Lift 0.29 N in hover, and about twice that in a climb, with an anticlockwise rotor for a 120 g toy quadcopter that turns at up to 6,200 rpm. The next rotor's axis is 145 mm away, and the motor's housing beside the axis rises to 11.9 mm below the top of the driving spigot. That spigot is 3.5 mm across at its top and 0.7° a side wider downward, with three flats 1.35 mm from the axis over its top 6.3 mm; its collar lies 12.95 mm below the top, and its end takes a 1.4 mm screw. Beginners will fly it into walls and fingers, and owners replace it themselves. The yearly need is 400,000.

Crashes decide the material: PP bends and springs back where a stiffer plastic would chip, and it moulds thin.

A diameter of 135 mm leaves 10 mm to the next rotor's disc. The blade is widest at 20 mm radius, where it stands at about 26°, and it flattens to about 10° near the tip, where the air meets it faster. It is 0.9 mm thick and grows to 1.4 mm at the root, where bending is greatest. Two small gussets and a web tie each root to the hub's plate. The lowest trailing edge passes more than 4 mm over the motor's housing.

The stem's socket copies the spigot and its three flats with 0.05 mm of play, so it drives without a key and goes on only its own hand. The screw bears on a 1.1 mm floor and its head is sunk in the hub, away from fingers.

CAD program (FreeCAD, mm):

```python
"""Propeller B. It turns about z; the top of the driving spigot lies at z = 47.4, and its collar's upper face at z = 34.45."""

import math
import FreeCAD as App
import Part
from FreeCAD import Vector

CORE_DRAFT = 0.7
SMALL_HOLE = 1.7
SMALL_HEAD = 3.2
POST_Z1 = 30.5
SHAFT_PLAY = 0.15  # the gap under the spigot's collar
COLLAR_L = 3.8
SPIGOT_D = 3.5
SPIGOT_FLAT = 1.35
SPIGOT_Z = 47.4
COLLAR_Z = POST_Z1 + SHAFT_PLAY
FLATS_B = 3
FLAT_L = 6
PROP_D, HUB_Z, HUB_L, HUB_W, HUB_T, STEM_D = 135, 52, 13, 8, 1.6, 5.7
BLADE_ROOT, BLADE_STEP = 1.7, 6.05
BLADE_ROWS = [((3.2, 51.0), (-4.2, 47.0)), ((5.3, 51.0), (-7.5, 44.5)), ((7.3, 50.9), (-10.6, 42.1)), ((8.6, 50.7), (-12.9, 40.3)),
              ((8.5, 50.4), (-12.4, 40.8)), ((8.0, 50.1), (-11.3, 41.9)), ((7.4, 49.8), (-10.3, 42.9)), ((6.9, 49.5), (-9.2, 43.9)),
              ((6.4, 49.2), (-8.2, 44.8)), ((5.9, 48.9), (-7.2, 45.7)), ((5.4, 48.6), (-6.2, 46.5)), ((4.9, 48.3), (-5.2, 47.1))]
BLADE_STATIONS = [k / 3 for k in range(3 * len(BLADE_ROWS) - 2)]
BLADE_T, BLADE_EDGE, CAMBER, TIP_L = 0.9, 0.5, 0.07, 5.5
BLADE_ROOT_T, BLADE_ROOT_ROWS = 1.4, 3  # the blade thickens toward the hub
GUSSETS, GUSSET_T, GUSSET_Z = [(2.6, -4.3), (4.3, -5.1)], 0.7, 50.6  # the toes of two ribs on each blade's root
PROP_SEAT = 1.1  # under the screw's head


def lean(height, draft):
    return abs(height) * math.tan(math.radians(draft))


def rectangle(x0, x1, y0, y1):
    return [(x0, y0), (x1, y0), (x1, y1), (x0, y1)]


def sides(corners, k):
    """The directions of the two sides that meet at corner k, and the angle between them."""
    last, point, following = (Vector(*corners[i % len(corners)][:2]) for i in (k - 1, k, k + 1))
    before, after = (point - last).normalize(), (following - point).normalize()
    return before, after, math.atan2(before.cross(after).z, before.dot(after))


def mitre(corners, k, inset):
    """Where corner k lies when every side is moved in by inset."""
    before, after, turn = sides(corners, k)
    point = Vector(*corners[k][:2]) + Vector(0, 0, 1).cross(before + after).normalize() * (inset / math.cos(turn / 2))
    return point.x, point.y


def plan(corners, z, inset=0):
    """A level outline through anticlockwise corners, every side moved in by inset."""
    ends, edges = [], []
    for k, (_, _, *rounded) in enumerate(corners):
        before, after, turn = sides(corners, k)
        corner = Vector(*mitre(corners, k, inset), z)
        radius = max(rounded[0] - math.copysign(1, turn) * inset, 0.2) if rounded else 0
        reach, bulge = radius * math.tan(abs(turn) / 2), radius / math.cos(turn / 2) - radius
        ends.append((corner - before * reach, corner + (after - before).normalize() * bulge, corner + after * reach))
    for (start, middle, end), (following, _, _) in zip(ends, ends[1:] + ends[:1]):
        if (end - start).Length > 1e-6:
            edges.append(Part.Arc(start, middle, end).toShape())
        if (following - end).Length > 1e-6:
            edges.append(Part.LineSegment(end, following).toShape())
    return Part.Wire(edges)


def stack(corners, *levels):
    """A solid through one outline at several levels (z, inset)."""
    return Part.makeLoft([plan(corners, z, inset) for z, inset in levels], True, True)


def boss(d, tip, root, draft=CORE_DRAFT):
    """A round boss or hole, d across at the height tip and wider toward the height root."""
    return Part.makeCone(d / 2, d / 2 + lean(root - tip, draft), abs(root - tip), Vector(0, 0, tip), Vector(0, 0, root - tip))


def rib(x0, x1, y0, y1, tip, root, draft=CORE_DRAFT):
    """A rib or slot of this size at the height tip, and thicker toward the height root."""
    return stack(rectangle(x0, x1, y0, y1), (tip, 0), (root, -lean(root - tip, draft)))


def spigot(flats, play, low, high):
    """The coupling's spigot with its driving flats, or with play its room in the propeller."""
    flat = rib(SPIGOT_FLAT + play, SPIGOT_D, -SPIGOT_D, SPIGOT_D, high, high - FLAT_L - 0.3 * (not play), -CORE_DRAFT)
    solid = boss(SPIGOT_D + 2 * play, high, low)
    for k in range(flats):
        solid = solid.cut(flat.rotated(Vector(0, 0, 0), Vector(0, 0, 1), k * 360 / flats))
    return solid.removeSplitter()


def camber_line(k, lift=0, edge=0):
    """Three points of the section at row k, or between two rows: its middle line, raised by lift at mid chord and by edge at both ends."""
    x, row = BLADE_ROOT + k * BLADE_STEP, min(int(k), len(BLADE_ROWS) - 2)
    front, back = (Vector(x, *a) + (Vector(x, *b) - Vector(x, *a)) * (k - row) for a, b in zip(*BLADE_ROWS[row:row + 2]))
    up = Vector(1, 0, 0).cross(front - back)
    middle = (front + back) * 0.5 + up * (CAMBER + lift / up.Length)
    return [front + Vector(0, 0, edge), middle, back + Vector(0, 0, edge)]


def spline(points):
    curve = Part.BSplineCurve()
    curve.interpolate(Points=points, Parameters=[0.0, 1.0, 2.0])
    return curve.toShape()


def blade_section(k):
    thick = BLADE_T + (BLADE_ROOT_T - BLADE_T) * max(1 - k / BLADE_ROOT_ROWS, 0)
    upper, lower = (camber_line(k, side * thick / 2, side * BLADE_EDGE * thick / BLADE_T / 2) for side in (1, -1))
    return Part.Wire([spline(upper), Part.LineSegment(upper[-1], lower[-1]).toShape(),
                      spline(lower[::-1]), Part.LineSegment(lower[0], upper[0]).toShape()])


def hub_plan():
    return [(-HUB_L / 2, -1.8, 2.4), (0, -HUB_W / 2 - 0.3, 4), (HUB_L / 2, -1.8, 2.4), (HUB_L / 2, 1.8, 2.4), (0, HUB_W / 2 + 0.3, 4), (-HUB_L / 2, 1.8, 2.4)]


def blade():
    solid = Part.makeLoft([blade_section(k) for k in BLADE_STATIONS], True, False)
    x, y, height = PROP_D / 2 - TIP_L, -0.4, HUB_Z - COLLAR_Z
    ellipse = Part.Ellipse(Vector(x, y + 6.1, COLLAR_Z), Vector(x + TIP_L, y, COLLAR_Z), Vector(x, y, COLLAR_Z))
    tip = Part.Face(Part.Wire([ellipse.toShape()])).extrude(Vector(0, 0, height))
    waste = Part.makeBox(2 * TIP_L, PROP_D / 4, height, Vector(x, y - PROP_D / 8, COLLAR_Z)).cut(tip)
    return solid.cut(waste)


def root_web():
    """Fills the wedge between the hub's plate and the blade's root."""
    sections = []
    for k in (0, 1):
        front, middle, back = camber_line(k)
        points = [front, middle, back, Vector(back.x, back.y, HUB_Z - 0.5), Vector(front.x, front.y, HUB_Z - 0.5)]
        sections.append(Part.Wire([Part.LineSegment(a, b).toShape() for a, b in zip(points, points[1:] + points[:1])]))
    web = Part.makeLoft(sections, True, True)
    return web.common(stack(hub_plan(), (COLLAR_Z, -0.3), (HUB_Z - HUB_T, 0)))


def gusset(x, toe):
    """A small rib from the hub's plate down the blade's trailing side."""
    _, middle, back = camber_line((x - BLADE_ROOT) / BLADE_STEP)
    low = back.z + (middle.z - back.z) * (toe - back.y) / (middle.y - back.y) + 0.25
    outline = [(toe, low), (middle.y, middle.z), (middle.y, GUSSET_Z), (toe + 1.3, GUSSET_Z), (toe, low + 0.9), (toe, low)]
    profile = Part.makePolygon([Vector(x - GUSSET_T / 2, y, z) for y, z in outline])
    return Part.Face(profile).extrude(Vector(GUSSET_T, 0, 0))


def propeller(flats):
    low = COLLAR_Z + COLLAR_L + 0.2
    solid = boss(STEM_D - 0.2, low, HUB_Z - 0.5)
    solid = solid.fuse(stack(hub_plan(), (HUB_Z - HUB_T, 0), (HUB_Z - 0.3, 0.05), (HUB_Z, 0.35))).removeSplitter()
    parts = [blade(), root_web(), *[gusset(x, toe) for x, toe in GUSSETS]]
    solid = solid.fuse([part.rotated(Vector(0, 0, 0), Vector(0, 0, 1), angle) for angle in (0, 180) for part in parts]).removeSplitter()
    solid = solid.cut(spigot(flats, 0.05, low, SPIGOT_Z))
    solid = solid.cut([boss(SMALL_HOLE, SPIGOT_Z, HUB_Z), boss(SMALL_HEAD + 0.2, SPIGOT_Z + PROP_SEAT, HUB_Z)])
    return solid.removeSplitter()


def make_propeller_b():
    """Turns anticlockwise, seen from above."""
    return propeller(FLATS_B)


result = make_propeller_b()
Part.show(result)
```
